Forty welded vacuum chambers a year need a front frame on the ends of 25 mm aluminium walls, 673 x 533 mm inside, against which a 733 x 593 mm door seals with a 7 mm cord along a 703 x 563 mm line. Under vacuum the door presses on it with 40 kN; when open, the 39 kg door pulls on the upper hinge with about 380 N. From the centre of the seal face, with x toward the hinges, it carries two 44 mm wide hinge brackets at x 395 on M8 screws at z ±200 ±53 mm, a latch keeper from x -376 to -418 on M6 screws at x -408, z ±26, and a door switch on M4 screws at x -396, z -200 ±11, whose lead leaves to the rear. Cabinet posts, 808 mm apart, stand 27 mm behind the seal face, and hands reach through the mouth to load work.

The frame must give the seal a flat face and hold the door's fittings outside it. It is milled from 6061-T6 plate, which welds to the walls, and is 840 x 633 x 25 mm with a 673 x 533 mm mouth.

The width follows from the fittings: the hinge brackets reach x 417 and the keeper x -418, so 420 mm on each side supports both. The thickness leaves 2 mm in front of the posts.

The seal line runs 15 mm outside the mouth, over the ends of the walls. They take the door's 40 kN in compression, at only 0.6 MPa (40 kN / 62,800 mm²), so the frame hardly bends.

The M8 threads are 16 mm deep, twice their diameter, because aluminium threads are weaker than the screws. A 14 mm hole lets the switch's lead through outside the chamber wall. The seal face and these threads are cut after welding, which would otherwise warp the one and shift the others. Rim and mouth have 0.5 mm chamfers, for the hands that load the chamber.

CAD program (build123d, mm):

```python
"""Chamber flange. Its seal face lies in y = 0, and is faced after welding."""

from build123d import *

X, Y, Z = Vector(1, 0, 0), Vector(0, 1, 0), Vector(0, 0, 1)
BOTH = (-1, 1)
PITCH = {3: 0.5, 4: 0.7, 5: 0.8, 6: 1, 8: 1.25, 10: 1.5, 12: 1.75, 16: 2}
ROOM_W = 673
ROOM_H = 533
WALL = 25
FLANGE_W, FLANGE_H, FLANGE_R, OPENING_R, FLANGE_BEVEL = 840, 633, 6, 10, 0.5
HINGE_X = 395
HINGE_Z = 200
BRACKET_SCREW = 53
KEEPER_X = -408
KEEPER_SCREW = 26
DOOR_SWITCH_X, DOOR_SWITCH_Z, SWITCH_HOLES, SWITCH_LEAD_HOLE = -396, -200, 22, 14


def at(point, z=Z, x=None):
    """The place at a point whose z axis runs along z."""
    z = Vector(z)
    x = x if x is not None else Y if abs(z.X) > 0.999 else -X if z.Y > 0.999 else X
    return Plane(origin=point, x_dir=x, z_dir=z).location


def boss(d, places, way, length, mode=Mode.ADD):
    with Locations(*[at(place, way) for place in places]):
        Cylinder(d / 2, length, align=(Align.CENTER, Align.CENTER, Align.MIN), mode=mode)


def drill(d, places, way, depth):
    boss(d, places, way, depth, Mode.SUBTRACT)


def tap(d, places, way, depth):
    """Blind tapped holes; the core drill goes three pitches further."""
    drill(d, places, way, depth)
    drill(round(d - PITCH[d], 1), places, way, depth + 3 * PITCH[d])


def corners_of(u, v):
    return [(i * u, j * v) for i in BOTH for j in BOTH]


with BuildPart() as plate:
    with BuildSketch(Plane.XZ):
        RectangleRounded(FLANGE_W, FLANGE_H, FLANGE_R)
        RectangleRounded(ROOM_W, ROOM_H, OPENING_R, mode=Mode.SUBTRACT)
    extrude(amount=WALL)
    back, front = plate.faces().filter_by(Axis.Y).sort_by(SortBy.AREA)[-2:].sort_by(Axis.Y)
    chamfer([*front.edges(), *back.outer_wire().edges()], FLANGE_BEVEL)  # the rim, and the mouth where hands load the shelves
    tap(8, [(HINGE_X, 0, hinge + screw) for hinge, screw in corners_of(HINGE_Z, BRACKET_SCREW)], -Y, 16)
    tap(6, [(KEEPER_X, 0, side * KEEPER_SCREW) for side in BOTH], -Y, 14)
    tap(4, [(DOOR_SWITCH_X, 0, DOOR_SWITCH_Z + side * SWITCH_HOLES / 2) for side in BOTH], -Y, 10)
    drill(SWITCH_LEAD_HOLE, [(DOOR_SWITCH_X, 0, DOOR_SWITCH_Z)], -Y, WALL)

result = plate.part
```
